Design the rotor of a turbo pump for 60 l/s of nitrogen, turning at 80,000 rpm, anticlockwise from above. Zero is the upper bearing's top face, where the rotor sits; z is up. The bearing's inner ring is 11.5 mm across, and the housing above it has a 15 mm hole up to z 3.

The steel shaft has a 7.53 mm land up to z 5, a 6.53 mm land from z 7 to 32, and an M6 thread from z 33 to 47 for a nut. Everything turns in a 68 mm bore. Four plain discs run between grooved stators: the slots are 2.1 mm high, start at z 3 and repeat every 5.5 mm, with 30 mm holes between them. Above come four bladed stators with 27 mm holes, each filling 2.9 mm upward from z 32.6, 40.6, 48.6 and 56.6. All the stators come in halves, put in from the sides. The inlet face is at z 69.5. It must come off again for service. We build 500 a year, with five-axis milling in house.

At 80,000 rpm strength for weight decides, so it is 7075-T6, in one piece with no joints to creep. I turn discs and bore, cut the blades on five axes, then balance.

The blades reach 67.2 mm, 0.4 mm from the bore, at 281 m/s. A full disc of that size would see about 185 MPa at its bore. That opens a 7.5 mm bore by 185/71,000 x 7.5 = 0.02 mm, so the 0.03 mm grip on the shaft holds at speed. The bore grips on two 5 mm lengths only, so the rotor slides nearly home before the nut has to draw it.

Five rows go from 12 blades at 12° at the bottom to 28 at 44° at the inlet. Their roots are about 2.1 mm apart throughout, so one 2 mm cutter serves. Rows clear the stators by 0.8 mm or more, and the 1.5 mm discs by 0.3 mm. An M18x1 thread in the top takes a puller.

CAD program (build123d, mm):

```python
"""Rotor. Here z counts from the pump's underside: the upper bearing's top face, zero in the brief, is at z 75."""

from math import cos, radians, sin
from build123d import *

CUT = Mode.SUBTRACT
FINE = 1
BODY_TOP = 78
ROTOR_D = 67.2
HUB_D = 26
DRAG_STAGES = 4
DRAG_H = 5.5
DISC_D = 64
DISC_T = 1.5
DISC_GAP = 0.3
ROW_PITCH = 8
ROW_H = 3.4
ROW_GAP = 0.8
BLADE_T = 0.6
STATOR_T = 0.4
ROWS = [(12, 12, 25), (20, 20, 25), (28, 24, 22), (36, 26, 19), (44, 28, 17)]  # upward: angle, blades, root radius
SPINDLE_BEARINGS = (10, 69)
NUT_Z = 112
ROTOR_BORES = (7.5, 6.5)
LAND = 5
PULLER = (18, 10)
DRAG_TOP = BODY_TOP + DRAG_STAGES * DRAG_H
DISC_Z = [BODY_TOP + k * DRAG_H + DISC_GAP for k in range(DRAG_STAGES)]
STATOR_Z = [DRAG_TOP + (k + 1) * ROW_PITCH - STATOR_T for k in range(len(ROWS))]
ROW_Z = [z - ROW_GAP - ROW_H for z in STATOR_Z]
ROTOR_NOSE, ROTOR_TOP = SPINDLE_BEARINGS[1] + 6, ROW_Z[-1] + ROW_H


def around(d, count, start=0, z=0):
    return [Rot(0, 0, start + 360 / count * k) * Pos(d / 2, 0, z) for k in range(count)]


def rod(d, z0, z1, mode=Mode.ADD):
    with Locations((0, 0, (z0 + z1) / 2)):
        Cylinder(d / 2, abs(z1 - z0), mode=mode)


def bore(d, z0, z1):
    rod(d, z0, z1, CUT)


def blade(angle, root):
    chord = (ROW_H - 0.1 - BLADE_T * cos(radians(angle))) / sin(radians(angle))
    with BuildPart() as plate:
        with BuildSketch(Plane.YZ.offset(root - 3)), Locations((0, ROW_H / 2)):
            Rectangle(chord, BLADE_T, rotation=angle)
        extrude(amount=ROTOR_D / 2)
        rod(ROTOR_D, 0, ROW_H, Mode.INTERSECT)
    return plate.part


nose, top = ROTOR_NOSE, ROTOR_TOP
with BuildPart() as rotor:
    rod(11, nose, top)
    rod(HUB_D, DISC_Z[0], top)
    for z in DISC_Z:
        rod(DISC_D, z, z + DISC_T)
    for z, (angle, count, root) in zip(ROW_Z, ROWS):
        rod(2 * root, z, z + ROW_H)
        one = blade(angle, root)
        with Locations(around(0, count, z=z)):
            add(one)
    bore(ROTOR_BORES[0], nose, NUT_Z - 2 * LAND)
    bore(ROTOR_BORES[1], nose, top)
    bore(PULLER[0] - FINE, NUT_Z, top)
    bore(PULLER[0], top - PULLER[1], top)

result = rotor.part
```
